In the bearing column of a levitated pump, a position sensor sits next to each of two magnet cores. This part keeps core and sensor 10 mm apart. There are two in a pump, so 800 a year.

Core and sensor are both Ø110 discs, and the part stands between their rims. The magnet's coils stick out of the core by up to 6 mm, within Ø80. Bundles of leads pass along the column through Ø5 holes on Ø95, so everything inside Ø100 must stay open.

The parts are first stacked cold on a mandrel. Then the column, with a bore of Ø110 JS7, is heated and dropped over the whole stack; it must not catch on your part. The cores and the sensors are held by the column's grip, and this part needs none. While stacked it carries less than 100 N. It lives in vacuum with a little nitrogen, beside a magnet's stray field that should not be led to the sensor.

A plain turned ring does this job. Its height of 10 mm is the one size that matters, since it places the sensor and leaves 4 mm beyond the coil ends.

The outside is Ø109.9, 0.1 mm under the column's nominal bore. The column then slides past it and grips the cores and sensors, provided that the ring sits centred. The mandrel does not reach the ring's bore, so before the column drops, press a straightedge against the rims of core and sensor at several places round, until the ring nowhere stands out past them. The inside is Ø105, which keeps 2.5 mm from the leads. The wall between is 2.45 mm, and 100 N on it gives 100 / 827 = 0.12 MPa, so strength decides nothing.

I make it of 6061-T6. It is not magnetic, where a ring of plain steel would lead the magnet's stray field across to the sensor. It also turns easily and needs only cleaning before it goes into the vacuum.

CAD program (build123d, mm):

```python
"""Short sleeve."""

from build123d import *

CORE_R = 55
SHORT_GAP = 10


def turned(*points, mode=Mode.ADD):
    """Revolves an outline of (radius, z) or (radius, z, fillet) about z."""
    with BuildSketch(Plane.XZ) as outline:
        Polygon(*[p[:2] for p in points], align=None)
        for r, z, radius in (p for p in points if len(p) == 3):
            fillet(outline.vertices().sort_by_distance((r, z, 0))[0], radius)
    revolve(outline.sketch, Axis.Z, mode=mode)


def band(r0, r1, z0, z1, mode=Mode.ADD):
    turned((r0, z0), (r1, z0), (r1, z1), (r0, z1), mode=mode)


r0 = CORE_R - 2.5
r1 = CORE_R - 0.05
height = SHORT_GAP

with BuildPart() as piece:
    band(r0, r1, 0, height)

result = piece.part
```
